- Closes one side of a robot's forearm over a belt drive. The left and right sides should take the same piece.
- It lies on a flat milled face, 98 wide. One end is a half circle of radius 49 about the wrist's cross axis, the datum. The other end is 428 back, and narrows to 36 over its last 32.
- The wall behind that face is 10 thick and can be tapped near its edge.
- Under the cover: a pulley 32 across on the datum axis, and another 165 back on one side of the arm, 270 on the other. Both stand 18 above the face. The motor's plate is 72 across the arm, with screw heads 7 high.
- It meets chips, oil mist and the odd knock from a workpiece.
- Removed whenever a belt is tensioned.
- 600 a year.

Knocks and hot chips speak for metal, and 600 a year of one shape suits a sand casting in A356. The outline is symmetrical about its length, so one pattern serves both sides. The room inside runs the full length, which takes either motor position.

The dome is 24 high with a wall of 3.2. That leaves 20.8 inside, 2.8 above the pulleys. Its sides stand 8 in from the forearm's edge and lean 4°, so the pattern draws easily, and the room is still about 75 wide at the face for the 72 plate.

The flange is 4 thick and stays 1 inside the forearm's edge, which hides the casting's tolerance. Twelve M3 screws hold it, five along each side and one at each end. They sit on bosses 14 high that run into the dome's wall, so the heads are easy to reach and the rim is stiffened.

Only the joint face is milled. The holes are drilled, and the piece is painted.

The part in CadQuery (millimetres):

```python
"""Forearm cover. The datum, the wrist's cross axis, stands at x = 700, y = 0, and "back" is toward -x; the joint face is z = 0, with the dome above it."""

import math
import cadquery as cq

DRAFT = 1.2  # degrees, the least on any casting
CLEAR = {3: 3.4, 4: 4.5, 5: 5.5, 6: 6.6, 8: 9, 10: 11, 12: 13.5, 16: 17.5}


def grid(us, vs):
    return tuple((u, v) for u in us for v in vs)


def row(pitch, count, middle=0):
    return tuple(middle + pitch * (k - (count - 1) / 2) for k in range(count))


FORE_LENGTH = 700
FORE_TAIL = ((272, 18), (304, 49))
FORE_COVER_H, FORE_COVER_FLANGE, FORE_COVER_WALL, FORE_COVER_RIM, FORE_COVER_BOSS = 24, 4, 3.2, 8, 14
FORE_COVER_HOLES = (*grid(row(96, 5, 504), (-44, 44)), (FORE_LENGTH + 44, 0), (277, 0))


def forearm_outline(by):
    (tail, narrow), (corner, half) = FORE_TAIL
    sharp = (
        cq.Workplane("XY")
        .moveTo(FORE_LENGTH, half)
        .lineTo(corner, half)
        .lineTo(tail, narrow)
        .lineTo(tail, -narrow)
        .lineTo(corner, -half)
        .lineTo(FORE_LENGTH, -half)
        .threePointArc((FORE_LENGTH + half, 0), (FORE_LENGTH, half))
        .wire()
    )
    outline = sharp.val().fillet2D(30, sharp.vertices("not >X").vals())
    return cq.Workplane("XY").add(outline).toPending().offset2D(-by)


def forearm_cover_skin():
    flange = forearm_outline(1).extrude(FORE_COVER_FLANGE + 2, taper=DRAFT).translate((0, 0, -2))
    dome = forearm_outline(FORE_COVER_RIM).extrude(FORE_COVER_H, taper=4).faces(">Z").edges().fillet(6)
    skin = flange.union(dome)
    boss = cq.Workplane("XY").center(-4, 0).slot2D(8 + 7, 7).extrude(FORE_COVER_BOSS, taper=DRAFT)
    for u, v in FORE_COVER_HOLES:
        turn = math.copysign(90, v) if v else 180 * (u < FORE_LENGTH)
        skin = skin.union(boss.rotate((0, 0, 0), (0, 0, 1), turn).translate((u, v, 0)))
    return skin


def forearm_cover_core():
    return (
        forearm_outline(FORE_COVER_RIM + FORE_COVER_WALL)
        .extrude(FORE_COVER_H - FORE_COVER_WALL + 2, taper=4)
        .faces(">Z")
        .edges()
        .fillet(3)
        .translate((0, 0, -2))
    )


below_joint = cq.Workplane("XY").center(FORE_LENGTH - 190, 0).rect(600, 200).extrude(-10)
screw_holes = cq.Workplane("XY").pushPoints(FORE_COVER_HOLES).circle(CLEAR[3] / 2).extrude(FORE_COVER_BOSS)

result = forearm_cover_skin().cut(forearm_cover_core()).cut(below_joint).cut(screw_holes)
```
